An operator sets how hard a spring presses a feed roller onto wire by pulling this control out 3.5 mm, turning it through up to 180° in seven positions and letting it back. Measured backward from the front face of the machine's plate, it slides and turns in a ball bush of 8 mm bore from 0 to 24 mm, and carries a crank of 8 mm bore from 27.5 to 36 mm, whose M4 set screw lies at 31.75 mm, opposite the spring's post. In line with that post it holds a hardened 3 × 10 mm dowel, which drops into plate holes 3.2 mm wide and 4 mm deep at 10.5 mm radius; the spring pulls sideways at 41 mm with about 51 N, and 51 + 20 × 1.7 = 85 N once the roller is lifted, a scale 0.5 mm thick surrounds the axis from 12.3 mm radius with marks from 16.75 mm, and 800 controls are needed a year.

The balls of the bush run directly on the stem, so it has to be hard. I turn knob and stem in one piece from 420 stainless, which hardens and needs no coating where hands touch it. The stem is induction hardened and ground to 7.99 mm. The spring bends it by about 85 × 17 = 1,450 N mm behind the bush, only 29 MPa.

A 17 mm boss seats on the plate around the 15 mm bush and inside the ring of index holes. It holds the knob 1 mm off the plate, clear of the scale.

The neck is 26 mm across, which leaves 1 mm of wall outside the dowel's hole. The dowel enters the plate by 2.8 mm, so a 3.5 mm pull frees it. The knurled head is 29 mm across: its lip gives fingers something to pull, and the marks stay visible. A round knob with no mark of its own would leave none of the seven settings readable off the scale, so its front face has a line 1 mm wide and 0.3 mm deep, from 7 mm radius out to the edge, in line with the dowel. A flat opposite the dowel takes the crank's set screw and keeps crank and dowel in line.

The model, in CadQuery:

```python
"""Pressure knob. Knurled. It is pulled, turned, and let back with its pin in one of seven holes.

z = 0 is the neck's underside, 1 mm in front of the plate's face; z runs forward, out of the plate, and the pin lies on +x.
"""

import cadquery as cq

PRESS = 0.02
EDGE = 0.5  # chamfer on the stem's end; the knob's top has twice as much
RELIEF_R = 0.5
BUSH_BORE = 8
SHAFT_FLAT = 0.5
FLAT_L = 6
KNOB_D = 29
KNOB_STAND = 1
PRESSURE_L = 20
PRESSURE_NECK = (26, 6)
PRESSURE_PULL = 3.5
INDEX_R = 10.5
PIN_D = 3
INDEX_SEAT = 8
MARK_R, MARK_W, MARK_DEEP = 7, 1, 0.3  # the line that shows the setting starts at that radius
BALL_BUSH, PRESSURE_STEM, PRESSURE_BOSS = (8, 15, 24), 7.99, 17  # the stem (g6) slides and turns on balls
CRANK_Y = (BALL_BUSH[2] + PRESSURE_PULL, 36)

end = -CRANK_Y[1] - KNOB_STAND
stem_r = PRESSURE_STEM / 2

# The turned profile, from the end of the stem up to the top of the knob
knob = (
    cq.Workplane("XZ")
    .moveTo(0, end)
    .lineTo(stem_r - EDGE, end)
    .lineTo(stem_r, end + EDGE)
    .lineTo(stem_r, -KNOB_STAND - 2 * RELIEF_R)
    # A round groove for the grinding wheel, below the shoulder
    .threePointArc((stem_r - RELIEF_R, -KNOB_STAND - RELIEF_R), (stem_r, -KNOB_STAND))
    .lineTo(PRESSURE_BOSS / 2, -KNOB_STAND)
    .lineTo(PRESSURE_BOSS / 2, 0)
    .lineTo(PRESSURE_NECK[0] / 2, 0)
    .lineTo(PRESSURE_NECK[0] / 2, PRESSURE_NECK[1])
    .lineTo(KNOB_D / 2, PRESSURE_NECK[1])
    .lineTo(KNOB_D / 2, PRESSURE_L - 2 * EDGE)
    .lineTo(KNOB_D / 2 - 2 * EDGE, PRESSURE_L)
    .lineTo(0, PRESSURE_L)
    .close()
    .revolve(360, (0, 0, 0), (0, 1, 0))
)

# Seat of the index pin, from below
pin_seat = cq.Workplane("XY").center(INDEX_R, 0).circle((PIN_D - PRESS) / 2).extrude(INDEX_SEAT)

# Flat on the -x side of the stem
flat_z = end + (CRANK_Y[1] - CRANK_Y[0]) / 2
flat_depth = BUSH_BORE / 2 + SHAFT_FLAT
flat = cq.Workplane("XY").box(flat_depth, BUSH_BORE, FLAT_L).translate((flat_depth / 2 - BUSH_BORE, 0, flat_z))

# Line in the front face, over the pin and out to the edge
mark_l = KNOB_D / 2 - MARK_R
mark = cq.Workplane("XY").box(mark_l, MARK_W, 2 * MARK_DEEP).translate((MARK_R + mark_l / 2, 0, PRESSURE_L))

result = knob.cut(pin_seat).cut(flat).cut(mark)
```
